Between a prosthetic socket and the leg below we need a block that joins them and houses the pin lock. Datum: centre of its underside; x rear, y inner side, z up, in mm. From below enters a pyramid's spigot, 41 across and 3.3 long; a cross-shaped well in its end, 10 wide along x and y, drains to front and rear. On top, at z = 32, sit an anchor with an 18 register 2 deep and a frame neck 54 across. Four M6 screws on a 29 circle, at 45°, clamp the stack with 40 kN. On the axis a 12 guide tube comes down to z = 19.4, and a 7.8 pin runs right through. At z = 16 an 11.92 shuttle lies along y from -8.5 to 12 and moves 1.8 toward -y; behind it a 6.5 spring reaches y = -16.5, before it a button with an 11.6 stem and, from y = 19, a 14 head reaches y = 24, where knocks must not press it. An M3 x 12 screw from the rear, at y = 4.2, ends at x = 3.5. Steps bring 1,230 N and 150 N m. Sweat passes through. 150 yearly.

Holes come in from four directions and clamp load goes straight through, so this is a solid block, milled. 6061-T6 machines well, and black anodising protects it from sweat.

The pyramid's recess is 3 mm deep for a 3.3 mm spigot. The load therefore goes into the spigot's end, right under the screws, and not into its rim.

Top and bottom are 50 mm across. A waist of 38 mm runs round front and sides between them, which saves mass and still leaves 1.2 mm outside the screw holes. On the inner side the rims stand at y = 25, so the button ends 1 mm inside them and a flat knock can't press it.

The shuttle's bore is 12 mm and opens at the button's side; 2.5 mm of wall closes the spring's end. A square lug at the rear gives the keeper screw its way in. It is hollow from below, and 10 mm pockets between the screws lighten the rest.

CAD program (CadQuery, mm):

```python
"""Lock housing. Its underside lies at z = 78.5 here, so the brief's datum is at (0, 0, 78.5)."""

import math
import cadquery as cq

HOUSING_Z, HOUSING_H, HOUSING_D, HOUSING_EDGE = 78.5, 32, 50, 1.5
HOUSING_TOP = HOUSING_Z + HOUSING_H
LOCK_Z = HOUSING_Z + HOUSING_H / 2
LUG_X, LUG_W, LUG_R, LUG_STEP = 30, 24, 3.5, 2.5
FRAME_NECK = 54
NECK_D, GROOVE_R = 38, 10
SPIGOT_D = 41
SPIGOT_PLAY = 0.15
SPIGOT_ROOM = 3
SCREW_CIRCLE = 29
SCREW_HOLE = 6.6
POCKET_D, POCKET_R = 10, 12.7  # pockets between the screws lighten it
POCKETS = [(POCKET_R, 0, 11), (0, POCKET_R, 7.5), (0, -POCKET_R, 8.5)]  # from above: x, y, depth
UNDER_POCKETS = [(POCKET_R, 0, 12), (0, POCKET_R, 7.5), (-POCKET_R, 0, 29), (0, -POCKET_R, 8.5)]
LUG_ROOM = [(17, 17.5), (28, 11), (28, -11), (17, -17.5)]  # the lug is hollow from below
LUG_ROOM_R, LUG_ROOM_DEPTH = 4.2, 27
SHUTTLE_BORE = 12
SHUTTLE_Y = (-8.5, 12)
BORE_END, BORE_RELIEF = -11, (11.7, 1)
SPRING_SEAT_D = 7
SPRING_Y = (-16.5, SHUTTLE_Y[0])
BUTTON_ROOM = 15
BUTTON_ROOM_Y = 16.5
KEEPER_D = 3
KEEPER_L = 12
KEEPER_X = 3.5
KEEPER_Y = 4.2
KEEPER_SEAT_D, KEEPER_HOLE, KEEPER_TAPPED = 6, 3.4, 13
REGISTER_D = 18
REGISTER_PLAY = 0.1
REGISTER_ROOM = 2.3
GUIDE_HOLE = 12.5
LEAD_IN = 0.5


def lead_in(d, mouth, inward):
    """The chamfer at the mouth of a bore that runs inward from there."""
    return cq.Workplane(obj=cq.Solid.makeCone(d / 2 + LEAD_IN, d / 2, LEAD_IN, cq.Vector(*mouth), cq.Vector(*inward)))


def housing_blank():
    """Round in front, with straight sides that run to the square lug."""
    r = HOUSING_D / 2
    touch = math.atan2(LUG_W / 2, LUG_X) + math.acos(r / math.hypot(LUG_X, LUG_W / 2))
    side = (r * math.cos(touch), r * math.sin(touch))
    return (
        cq.Workplane("XY", origin=(0, 0, HOUSING_Z))
        .moveTo(*side)
        .lineTo(LUG_X, LUG_W / 2)
        .lineTo(LUG_X, -LUG_W / 2)
        .lineTo(side[0], -side[1])
        .threePointArc((-r, 0), side)
        .close()
        .extrude(HOUSING_H)
        .edges("|Z and >X")
        .fillet(LUG_R)
    )


GROOVE_PATH_R = NECK_D / 2 + GROOVE_R

under = cq.Workplane("XY", origin=(0, 0, HOUSING_Z))
top = cq.Workplane("XY", origin=(0, 0, HOUSING_TOP))

housing = housing_blank().faces("<Z").edges().chamfer(HOUSING_EDGE)

# the lug stops short of the frame's neck
housing = housing.cut(top.circle(2 * LUG_X).circle(FRAME_NECK / 2).extrude(-LUG_STEP))

# the waist runs round the front and out through the sides
path = (
    cq.Workplane("XY", origin=(0, 0, LOCK_Z))
    .moveTo(LUG_X, -GROOVE_PATH_R)
    .lineTo(0, -GROOVE_PATH_R)
    .threePointArc((-GROOVE_PATH_R, 0), (0, GROOVE_PATH_R))
    .lineTo(LUG_X, GROOVE_PATH_R)
    .wire()
)
housing = housing.cut(
    cq.Workplane("YZ", origin=(LUG_X, -GROOVE_PATH_R, LOCK_Z)).circle(GROOVE_R).sweep(path)
)

# seat of the pyramid, pin way and screw holes
seat_d = SPIGOT_D + SPIGOT_PLAY
housing = (
    housing
    .cut(cq.Workplane("XY", origin=(0, 0, HOUSING_Z)).circle(seat_d / 2).extrude(SPIGOT_ROOM))
    .cut(cq.Workplane("XY", origin=(0, 0, HOUSING_Z)).circle(GUIDE_HOLE / 2).extrude(HOUSING_H))
    .cut(
        cq.Workplane("XY", origin=(0, 0, HOUSING_Z))
        .polarArray(SCREW_CIRCLE / 2, 45, 360, 4)
        .circle(SCREW_HOLE / 2)
        .extrude(HOUSING_H)
    )
    .cut(lead_in(seat_d, (0, 0, HOUSING_Z), (0, 0, 1)))
)

# register for the anchor
register_d = REGISTER_D + REGISTER_PLAY
housing = housing.cut(
    cq.Workplane("XY", origin=(0, 0, HOUSING_TOP)).circle(register_d / 2).extrude(-REGISTER_ROOM)
).cut(lead_in(register_d, (0, 0, HOUSING_TOP), (0, 0, -1)))

for x, y, depth in POCKETS:  # anchor and frame cover them
    housing = housing.cut(cq.Workplane("XY", origin=(x, y, HOUSING_TOP)).circle(POCKET_D / 2).extrude(-depth))
for x, y, depth in UNDER_POCKETS:  # they drain into the pyramid's well
    housing = housing.cut(cq.Workplane("XY", origin=(x, y, HOUSING_Z)).circle(POCKET_D / 2).extrude(depth))

housing = housing.cut(
    under.polyline(LUG_ROOM).close().extrude(LUG_ROOM_DEPTH).edges("|Z").fillet(LUG_ROOM_R)
)

# room for the button, shuttle bore and spring seat
for d, start in (
    (BUTTON_ROOM, BUTTON_ROOM_Y),
    (SHUTTLE_BORE, BORE_END),
    (BORE_RELIEF[0], BORE_END - BORE_RELIEF[1]),
    (SPRING_SEAT_D, SPRING_Y[0]),
):
    housing = housing.cut(cq.Workplane("XZ", origin=(0, start, LOCK_Z)).circle(d / 2).extrude(-2 * HOUSING_D))
housing = housing.cut(lead_in(SHUTTLE_BORE, (0, BUTTON_ROOM_Y, LOCK_Z), (0, -1, 0)))

# for the keeper screw
for d, start in ((KEEPER_SEAT_D, KEEPER_X + KEEPER_L), (KEEPER_HOLE, KEEPER_TAPPED), (KEEPER_D, 0)):
    housing = housing.cut(cq.Workplane("YZ", origin=(start, KEEPER_Y, LOCK_Z)).circle(d / 2).extrude(LUG_X))

result = housing
```
